At the tail of a rescue drone someone screws in a plug to make the craft live, next to a warning lamp with a sounder. We need the holder for both. It goes under two aluminium tubes of 30 mm diameter that converge toward the tail, with their axes about 41 mm either side of the centreline at 1,264 mm behind the craft's centre and 36 mm at 1,294 mm.

Both units face rearward with their seats 1,300 mm behind the centre, 30.5 mm below the tubes' undersides. Seen from above with the tail pointing up, the socket (M16 thread, nut 19 mm across flats) is 23 mm right of centre and the lamp (M22, nut 27 mm) is 21 mm left. A hand may lean on it with 100 N, in rain. Three a year.

One fold does the job: a level tab to fix under the tubes, and a face that hangs down for the two units. I cut it from 3 mm 5052, which folds without cracking at an inner radius of 3 mm and welds to the tubes.

The tab is 92 mm wide, so it reaches past both tube axes and can be welded along each. The face drops 50 mm. That puts 19.5 mm of metal below the hole centres, enough for the lamp's nut, which measures about 16 mm to its corners.

A 100 N push at the holes bends the fold with 100 x 30.5 / 138 = 22 MPa, so it won't give under a hand. The holes are 0.3 mm over the threads. The lower corners are rounded to 10 mm, because people reach for this spot.

The model, in FreeCAD:

```python
"""Tail bracket. Hangs under the two tubes and carries the plug's socket and the warning lamp (beacon).

Drawn upside down: z = 0 lies against the tubes' undersides and z points down. y points to the tail,
with the units' seats at y = 6, which is 1,300 mm behind the craft's centre. x points left, seen from above with the tail up.
"""

import math
import FreeCAD as App
import Part
from FreeCAD import Vector

BEAM_Z = 825
BEAM_H = 45
BEAM_TOP = BEAM_Z + BEAM_H / 2
BEARER_H = 20
BEARER_TOP = BEAM_TOP + BEARER_H
TAIL_PLATE = (92, 30, 3)
TAIL_DROP = 50
TAIL_Z = 837
TAIL_SOCKET_X, TAIL_BEACON_X = 23, -21
SOCKET_THREAD = (16, 1.5, 15)
BEACON_THREAD = (22, 1, 16)


def drill(piece, points, along, d, depth):
    """Holes in the piece in hand, from each point along a direction."""
    for point in points:
        piece = piece.cut(Part.makeCylinder(d / 2, depth, point, along))
    return piece


width, length, thickness = TAIL_PLATE
inner, outer = thickness, 2 * thickness  # the bend's radii
x0 = -width / 2


def bend_middle(radius):
    """The middle of an arc of the bend."""
    return Vector(x0, radius * math.sin(math.pi / 4), outer - radius * math.cos(math.pi / 4))


# The folded sheet, seen from the side
p1 = Vector(x0, -length, 0)
p2 = Vector(x0, 0, 0)
p3 = Vector(x0, outer, outer)
p4 = Vector(x0, outer, TAIL_DROP)
p5 = Vector(x0, outer - thickness, TAIL_DROP)
p6 = Vector(x0, inner, outer)
p7 = Vector(x0, 0, thickness)
p8 = Vector(x0, -length, thickness)
profile = Part.Wire([
    Part.LineSegment(p1, p2).toShape(),
    Part.Arc(p2, bend_middle(outer), p3).toShape(),
    Part.LineSegment(p3, p4).toShape(),
    Part.LineSegment(p4, p5).toShape(),
    Part.LineSegment(p5, p6).toShape(),
    Part.Arc(p6, bend_middle(inner), p7).toShape(),
    Part.LineSegment(p7, p8).toShape(),
    Part.LineSegment(p8, p1).toShape(),
])
bracket = Part.Face(profile).extrude(Vector(width, 0, 0))

# The flange's two free corners
corners = [e for e in bracket.Edges
           if abs(e.CenterOfMass.z - TAIL_DROP) < 1e-4 and abs(e.Length - thickness) < 1e-4]
bracket = bracket.makeFillet(10, corners)

for x, thread in ((TAIL_SOCKET_X, SOCKET_THREAD), (TAIL_BEACON_X, BEACON_THREAD)):
    bracket = drill(bracket, [Vector(-x, thickness, BEARER_TOP - TAIL_Z)], Vector(0, 1, 0), thread[0] + 0.3, thickness)

result = bracket
Part.show(result)
```
